Each corner of a drone's liquid tank stands on a load cell on top of a frame rail. Design the housing that holds that cell down and shields it from spray and knocks. It must never carry the tank, or the weighing is wrong.

From the centre of the cell's underside, on the rail (25 mm wide, x along it):
- flange 50 × 18, 3 thick, with 4.5 mm holes at x ±20 over M4 threads in the rail
- body 24 × 18, 12 high
- button 15 across, its top at z = 14
- lead 3 across, from the middle of the underside straight down through a hole in the rail
- the tank's foot, 15 across, stands on the button up to z = 25, then widens to 20. It can shift 1.5 mm any way.

The tank's hollow above has its roof at z = 28. It is 55 long at z = 25 and about 80 at the rail. Crop chemicals and daily washing. 1,200 a year.

The load path has to bypass this piece, so it is a cap over the cell: 22 mm high, 3 mm below the foot's wide part. The hole in its roof is 20 mm across. That leaves 2.5 mm round the foot, which can shift 1.5 mm. Cap and cell can each sit 0.25 mm off their M4 screws, in opposite directions, and that uses up another 0.5 mm, so 0.5 mm is left at worst. With a 19 mm hole nothing would be left: the foot could touch the cap and spoil the weighing.

Two screw wells reach down inside, and their 2 mm floors press on the cell's flange. One M4 screw in each then clamps cap, cell and rail together. The wells are 9 mm wide at the mouth and narrow by 1° a side, which still passes a 7.6 mm head.

At 1,200 a year I mould it in glass-filled nylon with 2 mm walls; the sloping ends are 1.8 mm, measured square to their face. Between each well and its end the wall is 4 mm thick at z = 8 and thins as it rises. It would come to nothing at z = 17, where the well breaks through the slope, and so sharp an edge would not fill. A gap 7 mm wide therefore ends it at z = 15, where it is still 0.8 mm thick. The base is 64 × 25 mm, the full width of the rail, and the top 44 × 24 mm. The sloping ends follow the tank's hollow and let the piece leave its mould.

Wash water and chemicals run in round the foot, and would stay on the cell if the cap stood flat on the rail all round. Each long side therefore has a drain notch in the middle of its lower edge, 4 mm wide and 2 mm high.

The part in build123d (millimetres):

```python
"""Tank seat."""

import math
from collections import namedtuple
from functools import cache
from build123d import *

RAIL_W = 25
SEAT_SCREW_X = 20
SEAT_H = 22
CELL_FLANGE = (50, 18, 3)
SHOE_ROOM = 20
STALK_THREAD = 24
FEED_THREAD = 45
G18, G14 = 9.73, 13.16  # G1/8 and G1/4 pipe threads
OUTLET_THREAD = 26
PITCH = {3: 0.5, 4: 0.7, 5: 0.8, 6: 1, 8: 1.25, 10: 1.5, 12: 1.5, G18: 0.907, G14: 1.337, STALK_THREAD: 1.5, OUTLET_THREAD: 1.5, FEED_THREAD: 1.5}
UP, DOWN = (0, 0, 1), (0, 0, -1)
ON_BASE = (Align.CENTER, Align.CENTER, Align.MIN)
Bore = namedtuple("Bore", "at along d depth kind sink", defaults=["drill", 0])


def tan(angle):
    return math.tan(math.radians(angle))


def facing(at, way):
    """A place whose Z points along way."""
    return Location(Plane(at, z_dir=way))


def rod(at, along, d, length, mode=Mode.ADD, draft=0):
    """A cylinder, or a cone that narrows by its draft, on the piece being built."""
    with Locations(facing(at, along)):
        if draft:
            Cone(d / 2, d / 2 - length * tan(draft), length, align=ON_BASE, mode=mode)
        else:
            Cylinder(d / 2, length, align=ON_BASE, mode=mode)


def drill(bores):
    """Holes in the piece being built; a blind thread has three pitches of pilot hole behind it."""
    for bore in bores:
        rod(bore.at, bore.along, bore.d, bore.depth, Mode.SUBTRACT)
        if bore.kind == "tap":
            rod(bore.at, bore.along, bore.d - PITCH[bore.d], bore.depth + 3 * PITCH[bore.d], Mode.SUBTRACT)
        if bore.sink:
            rod(bore.at, bore.along, bore.sink, (bore.sink - bore.d) / 2 + 0.2, Mode.SUBTRACT, draft=45)


SEAT_WALL, SEAT_BASE, SEAT_TOP = 2, (64, RAIL_W), (44, RAIL_W - 1)
SEAT_FLOOR = CELL_FLANGE[2] + SEAT_WALL
DRAIN_NOTCH = (4, 2)  # width and height
WELL_GAP = (24, 7, 15)  # x, width and floor: it ends the wall outside a well where that is still 0.8 thick


@cache
def seat_body(inset=0):
    with BuildPart() as body:
        for z in (-bool(inset), SEAT_H - inset):
            with BuildSketch(Plane.XY.offset(z)):
                RectangleRounded(*(a + (b - a) * z / SEAT_H - 2 * inset for a, b in zip(SEAT_BASE, SEAT_TOP)), 3 - inset)
        loft()
        for s in (1, -1):
            rod((s * SEAT_SCREW_X, 0, SEAT_H + 1), DOWN, 9 + 2 * inset, SEAT_H + 1 - SEAT_FLOOR + inset, Mode.SUBTRACT, draft=1)
    return body.part


@cache
def make_tank_seat():
    with BuildPart() as seat:
        add(seat_body())
        add(seat_body(SEAT_WALL), mode=Mode.SUBTRACT)
        rod((0, 0, SEAT_H), DOWN, SHOE_ROOM, SEAT_WALL, Mode.SUBTRACT, draft=1)
        drill(Bore((s * SEAT_SCREW_X, 0, 0), UP, 4.5, SEAT_FLOOR + 1) for s in (1, -1))
        x, width, floor = WELL_GAP
        for s in (1, -1):
            rod((s * x, 0, SEAT_H + 1), DOWN, width, SEAT_H + 1 - floor, Mode.SUBTRACT, draft=1)
        Box(DRAIN_NOTCH[0], 2 * RAIL_W, 2 * DRAIN_NOTCH[1], mode=Mode.SUBTRACT)  # through both long sides
    return seat.part


result = make_tank_seat()
```
